The fastest compound gear of a small servo consists of a brass wheel and this pinion above it, turning together on a fixed pin.
- Pin: hardened, Ø2.01 mm, greased; 2,400 rpm when running free.
- Heights from the thrust face below: the wheel, 50 teeth and 0.8 mm thick, starts at 0.05 mm. Its hole can be shaped to suit. It must not slip at 0.026 N·m.
- Mate: 48 teeth, module 0.3, profile shift −0.4, 20°, at 9 mm centres. Its face runs from 1.4 to 2.6 mm and floats by 0.2 mm.
- Another gear rides on top, its foot at 3.2 mm.
- Tooth load at stall 14.4 N, at the pitch circle.
- One per servo, 50,000 a year.

Centres of 9 mm and a 48-tooth mate leave 2 x 9 / 0.3 − 48 = 12 teeth, shifted +0.4. That shift also avoids undercut, for which 12 teeth need about 0.30.

With a root of 3.09 mm and a 2.03 mm bore, only 0.53 mm of wall remains. There is no room for a separate bush, so the pinion is its own bearing, in phosphor bronze. The 14.4 N tooth load puts about 14.4 / (2 x 3.1) = 2.3 MPa on the bore.

It is turned, reamed and hobbed over its whole 3.1 mm. The lowest 0.8 mm is turned down to 3.8 mm, and this toothed stub is pressed into a matching hole in the wheel. The teeth carry the torque, and the step above them seats the wheel. Pressing closes the bore slightly, so a ball sizes it afterwards. Both ends of the bore have a lead-in.

The part in CadQuery (millimetres):

```python
"""First pinion. z = 0 is the foot of its stub, 0.05 mm above the thrust face."""

import math
import cadquery as cq

module, teeth = 0.3, 12
pressure_angle, shift = 20, 0.4
pin_d = 2
running_bore = pin_d + 0.03
pin_lead_in = 0.15
length, stub_length, stub_d, lead_in = 3.1, 0.8, 3.8, 0.2

tip_d = module * (teeth + 2 + 2 * shift)
root_d = module * (teeth - 2.5 + 2 * shift)
base_d = module * teeth * math.cos(math.radians(pressure_angle))


def polar(radius, angle):
    return radius * math.cos(math.radians(angle)), radius * math.sin(math.radians(angle))


def half_tooth(radius):
    """Half the angle that an involute tooth takes at this radius."""
    pitch, here = math.radians(pressure_angle), math.acos(min(1, base_d / 2 / radius))
    thickness = math.pi / 2 + 2 * shift * math.tan(pitch)
    return math.degrees(thickness / teeth + math.tan(pitch) - pitch - math.tan(here) + here)


def gear_outline():
    """Involute teeth, the first on +x."""
    root, tip, step = root_d / 2, tip_d / 2, 360 / teeth
    start = max(root, base_d / 2)
    middle = start + (tip - start) * 0.4
    outline = cq.Workplane("XY").moveTo(*polar(root, -half_tooth(root)))
    for angle in (k * step for k in range(teeth)):
        outline = (
            outline
            .lineTo(*polar(start, angle - half_tooth(start)))
            .threePointArc(polar(middle, angle - half_tooth(middle)), polar(tip, angle - half_tooth(tip)))
            .threePointArc(polar(tip, angle), polar(tip, angle + half_tooth(tip)))
            .threePointArc(polar(middle, angle + half_tooth(middle)), polar(start, angle + half_tooth(start)))
            .lineTo(*polar(root, angle + half_tooth(root)))
            .threePointArc(polar(root, angle + step / 2), polar(root, angle + step - half_tooth(root)))
        )
    return outline.close()


# It stands on its stub
blank = (
    cq.Workplane("XY")
    .circle(stub_d / 2)
    .extrude(stub_length)
    .faces("<Z")
    .edges()
    .chamfer(lead_in)
    .faces(">Z")
    .workplane()
    .circle(tip_d / 2 + 0.1)
    .extrude(length - stub_length)
)

# The bore has a lead-in at each end
blank = (
    blank.faces(">Z")
    .workplane()
    .hole(running_bore)
    .edges(cq.selectors.RadiusNthSelector(0))
    .chamfer(pin_lead_in)
)

result = blank.intersect(gear_outline().extrude(length))
```
